Background: a flameproof switchgear box for a gassy coal mine, 1,560 mm wide and 1,000 mm high outside. This is its back wall, where all cables enter. The datum is the middle of the lower edge, seen from the front.

- The four 30 mm side walls are welded on its front face, flush with its edges.
- Eight motor cables leave below contactors that stand at 180 mm pitch, from x = −630 to 630. One supply cable enters high on the left. Their weld-in sockets are 79.8 mm across, with 110 mm collars outside.
- Six signal sockets with M20 threads go high on the right.
- A mounting panel inside covers heights 240 to 560 for x = ±720, and 550 to 960 for x = −600 to 640.
- A methane explosion inside reaches 0.7 MPa.
- Ten a year.

Every opening has to miss the mounting panel, or nobody can reach the cores. The eight motor sockets go in a row 130 mm up, below the panel and straight under their contactors. At 180 mm pitch their collars stand 70 mm apart. The supply hole is at x = −680, height 780, and the six signal holes form a column at x = 700. Both lie in the strips beside the panel.

The plate is 40 mm S355, cut to the full outline so that the side walls stand on it. It is 10 mm thicker than they are, and the extra lies on the outside, so the box keeps its depth inside. The M20 threads then engage over sixteen pitches, a long path for a flame. The 80 mm holes are cut to size for the weld-in sockets.

Strength is the tight point, and it sets the thickness. At 30 mm, like the side walls, a clamped plate of 1,500 × 940 mm would see about 0.47 × 0.7 × (940 / 30)² = 323 MPa at the edge, just under yield, with the holes not counted. But a flameproof box is proved at 1.5 times the explosion pressure, and at 1.05 MPa the edge comes to 485 MPa, 40% over the 345 MPa yield that S355 has at 30 and at 40 mm. At 40 mm the edge sees 0.47 × 1.05 × (940 / 40)² = 273 MPa, and if the side walls let the edges turn freely, the middle sees about 0.52 × 1.05 × (940 / 40)² = 302 MPa. The pressure test still has to prove it with its holes and welds, and to decide whether it needs outside ribs as well.

CAD program (OpenSCAD, mm):

```openscad
// Enclosure back.

$fn = 96;

BOX_W = 1560;
BOX_H = 1000;
BACK_T = 40;  // the side walls are 30; this wide wall would yield at that in the pressure test
OUTLETS = [for (x = [-630:180:630]) [x, 130]];
SUPPLY_AT = [-680, 780];
SIGNALS = [for (y = [620:60:920]) [700, y]];

eps = 1;

module holes(d, places) {
    for (p = places)
        translate([p[0], p[1], -eps])
            cylinder(d = d, h = BACK_T + 2 * eps);
}

module enclosure_back() {
    difference() {
        translate([-BOX_W / 2, 0, 0])
            cube([BOX_W, BOX_H, BACK_T]);
        holes(80, concat(OUTLETS, [SUPPLY_AT]));
        holes(20, SIGNALS);
    }
}

enclosure_back();
```
